The top button of a repeating pipette takes the thumb's push for each dose, 8.5 mm down at up to 25 N and now and then 50 N, and passes it to a carrier inside the head. With heights from the upper end of the head's guide tube and the button at rest, the tube's ABS bore is 11.9 mm across at the top and 12.3 mm at its lower end, 19.7 mm down; the carrier, which can neither turn nor pass the tube, ends 4.3 mm down in a post of 8.1 mm diameter with a flat 3.15 mm from the axis, 3.3 mm long, and a 2.3 mm hole. A snap-in insert with a 17.8 mm rim closes the button's top with a 15.4 mm spigot, 2.9 mm long, whose 0.3 mm bead sits 1.6 mm under the rim; 20,000 a year, wiped with isopropanol.

The carrier can't come up through the tube, and a head wide enough for the thumb can't go down it. So the two join inside the tube: the button has a hollow stem, 11.6 mm across and 16.5 mm long, and a 2.9 mm tapping screw goes in through it from above. A flat in the stem's socket stops the button turning on the post and working the screw loose.

The head is 18.8 mm across. It starts 9.2 mm above the tube, which leaves 0.7 mm at full stroke. The stem's floor is 2 mm thick, so 50 N shears π × 8.1 × 2 = 51 mm², about 1 MPa.

I injection mould it in PA6, which slides well on ABS and is tough enough for the insert's 0.3 mm groove to be stripped off the core. The head is a cup, which keeps its walls to about 2 mm or less, with 48 flutes round the rim.

CAD program (CadQuery, mm):

```python
"""Button. Its origin lies on its axis at the underside of its head, at rest 9.2 mm above the guide tube's upper end."""

from math import radians, sqrt, tan
import cadquery as cq

DRAFT = 0.6
SLOPE = tan(radians(DRAFT))
BUTTON_R = 9.4
BUTTON_H = 8.5
FLUTE_Z = 5
FLUTES = 48
STEM_D = 11.6
STEM_L = 16.5
SOCKET_D, SOCKET_H, STEM_FLOOR, INSERT_SEAT = 8.4, 3, 2, 7.7
SOCKET_FLAT, INSERT_BEAD, INSERT_BEAD_Z = 3.3, 0.3, -1.6
SCREW_HOLE_D = 3.1


def insert_bead(r):
    """Outline of the bead by which the insert snaps into the button, from the top down."""
    return [(r, 0), (r, INSERT_BEAD_Z + 0.5), (r + INSERT_BEAD, INSERT_BEAD_Z), (r, INSERT_BEAD_Z - 1.3)]


socket, r, hole = SOCKET_H - STEM_L, STEM_D / 2, SCREW_HOLE_D / 2
button = (
    cq.Workplane("XZ")
    .polyline([
        (hole, socket), (SOCKET_D / 2, socket), (SOCKET_D / 2, -STEM_L), (r - STEM_L * SLOPE, -STEM_L), (r, 0), (7.7, 0), (8.2, 0.4),
        (BUTTON_R, FLUTE_Z), (BUTTON_R - 0.1, BUTTON_H), *[(x, BUTTON_H + z) for x, z in insert_bead(INSERT_SEAT)], (6.6, 1.8),
        (4, 1.8), (3.8, socket + STEM_FLOOR), (hole, socket + STEM_FLOOR),
    ])
    .close()
    .revolve(360, (0, 0), (0, 1))
)

# a flat keys it to the carrier
flat_r = SOCKET_D / 2 + 0.5
flat_x = sqrt(flat_r**2 - SOCKET_FLAT**2)
flat = (
    cq.Workplane("XY", origin=(0, 0, -STEM_L))
    .moveTo(-flat_x, -SOCKET_FLAT)
    .threePointArc((0, -flat_r), (flat_x, -SOCKET_FLAT))
    .close()
    .extrude(SOCKET_H)
)

flute = cq.Solid.makeCone(0.35, 0.5, BUTTON_H - FLUTE_Z)
flutes = (
    cq.Workplane("XY", origin=(0, 0, FLUTE_Z))
    .polarArray(BUTTON_R + 0.1, 180 / FLUTES, 360, FLUTES)
    .eachpoint(lambda loc: flute.moved(loc), useLocalCoordinates=True)
)

result = button.union(flat).cut(flutes)
```
